Two ball bearings (40 x 62 x 12 mm) carry a 40 mm shaft in a robot's wrist, and their inner rings must be held exactly 152 mm apart while a nut at one end clamps the whole row. The inner rings are about 47 mm across outside, the fixed housing between the bearings narrows to 57 mm, and the shaft turns at up to 1,870 rpm. Take 20 kN for the nut's clamping force; the space is dry and closed, and 400 shafts are built each year.

It only has to pass 20 kN from one inner ring to the other without tilting them, so it is a plain sleeve, 152 mm long, with square ends.

The bore is 40.2 mm. That lets it slide over the shaft by hand, and 0.1 mm a side keeps it central enough at 1,870 rpm. The outside is 46 mm, just inside the inner rings' 47, so it bears on the rings and never touches the bearings' seals. It also leaves 5.5 mm to the housing.

The wall is then 2.9 mm and the section 393 mm², which 20 kN loads to 51 MPa. I turn it from tempered 42CrMo4 bar, whose strength keeps the ends from bruising under the rings. Both ends get a 0.4 mm chamfer, so that no burr lifts a ring.

The part in build123d (millimetres):

```python
"""Bearing spacer."""

import math
from dataclasses import dataclass
from build123d import *

FORE_L = 1550
FORE_END = 1316
STUB_BEARING = (40, 62, 12)
CARTRIDGE_X = FORE_END - FORE_L
BIG_BACK = 64
MITRE_SHIM = 2  # nominal thickness of the shim beyond the bearing that is farther from the nut; the spacer stays 152 long whichever shim is fitted
BIG_SEAT = BIG_BACK + MITRE_SHIM
CUT = Mode.SUBTRACT


def closed(turns):
    """The face inside a chain of corners (one point) and arcs (three points), joined by lines."""
    edges = []
    for this, after in zip(turns, turns[1:] + turns[:1]):
        if len(this) == 3:
            edges.append(Edge.make_three_point_arc(*this))
        if (this[-1] - after[0]).length > 1e-6:
            edges.append(Edge.make_line(this[-1], after[0]))
    face = Face(Wire(edges))
    return face if face.normal_at().Z > 0 else -face


def outline(corners):
    """A polygon of (u, v) or (u, v, corner radius)."""
    points, turns = [Vector(c[0], c[1]) for c in corners], []
    for k, (corner, p) in enumerate(zip(corners, points)):
        if len(corner) == 2:
            turns.append([p])
            continue
        a, b = (points[k - 1] - p).normalized(), (points[(k + 1) % len(points)] - p).normalized()
        half, r = math.acos(a.dot(b)) / 2, corner[2]
        turns.append([p + a * r / math.tan(half), p + (a + b).normalized() * (r / math.sin(half) - r), p + b * r / math.tan(half)])
    return closed(turns)


def turned(profile, on=Plane.XY, mode=Mode.ADD):
    """Revolves a half section of (diameter, z) or (diameter, z, corner radius) about the plane's normal."""
    half = outline([(p[0] / 2, *p[1:]) for p in profile])
    return revolve(Plane(on.origin, on.x_dir, -on.y_dir) * half, Axis(on.origin, on.z_dir), mode=mode)


def chamfered(profile, size=0.8):
    """The same half section, drawn anticlockwise, with a lead-in on each outside corner."""
    out = []
    for k, (d, z) in enumerate(profile):
        p = Vector(d / 2, z)
        a, b = (Vector(q[0] / 2, q[1]) - p for q in (profile[k - 1], profile[(k + 1) % len(profile)]))
        c = min(size, a.length * 0.4, b.length * 0.4)
        if d and a.cross(b).Z < 0 and abs(a.dot(b)) < 1e-6 and c > 0.25:
            out += [(2 * q.X, q.Y) for q in (p + a.normalized() * c, p + b.normalized() * c)]
        else:
            out.append((d, z))
    return out


def sleeve(bore, d, a, b):
    return [(bore, a), (d, a), (d, b), (bore, b)]


def drill(*patterns):
    for h in patterns:
        mouth = [(h.d, -h.bore[1]), (h.bore[0], -h.bore[1]), (h.bore[0], 0)] if h.bore[1] else [(h.d, (h.d - h.sink) / 2),
                (h.sink, 0)] if h.sink else [(h.d, 0)]
        floor = [(0, -h.depth)]
        if h.blind:
            floor = [(0, -h.drilled - 0.3 * h.core)] + ([(h.core, -h.drilled), (h.core, -h.depth)] if h.pitch else [])
        tool = turned([*floor, (h.d, -h.depth), *mouth, (0, 0)], mode=Mode.PRIVATE)
        add([h.face.location * Pos(u, v) * tool for u, v in h.spots], mode=CUT)


@dataclass(frozen=True)
class Groove:
    """A groove from z upward, in a shaft or a bore of diameter d."""
    d: float
    root: float
    z: float
    w: float

    def cut(self):
        turned(sleeve(*sorted((self.root, self.d + math.copysign(1, self.d - self.root))), self.z, self.z + self.w), mode=CUT)


@dataclass(frozen=True)
class NutThread:
    """The fine thread of a slotted nut, from the face that the nut clamps to the thread's free end."""
    d: float
    face: float
    end: float

    @property
    def relief(self):
        return Groove(self.d, self.d - 2.3, self.face - 2.65 / 2, 2.65)


def round_piece(profile, *patterns):
    with BuildPart() as p:
        turned(profile)
        drill(*patterns)
    return p.part


STUB_D = STUB_BEARING[0]
BIG_SHOULDER = BIG_SEAT + STUB_BEARING[2]
CARTRIDGE_END = 8 - CARTRIDGE_X
FRONT_THREAD = NutThread(STUB_D, CARTRIDGE_END, CARTRIDGE_END + 10)
SPACER_END = FRONT_THREAD.face - STUB_BEARING[2]
BEARING_SPACER = chamfered(sleeve(STUB_D + 0.2, 46, BIG_SHOULDER, SPACER_END), 0.4)

result = round_piece(BEARING_SPACER)
```
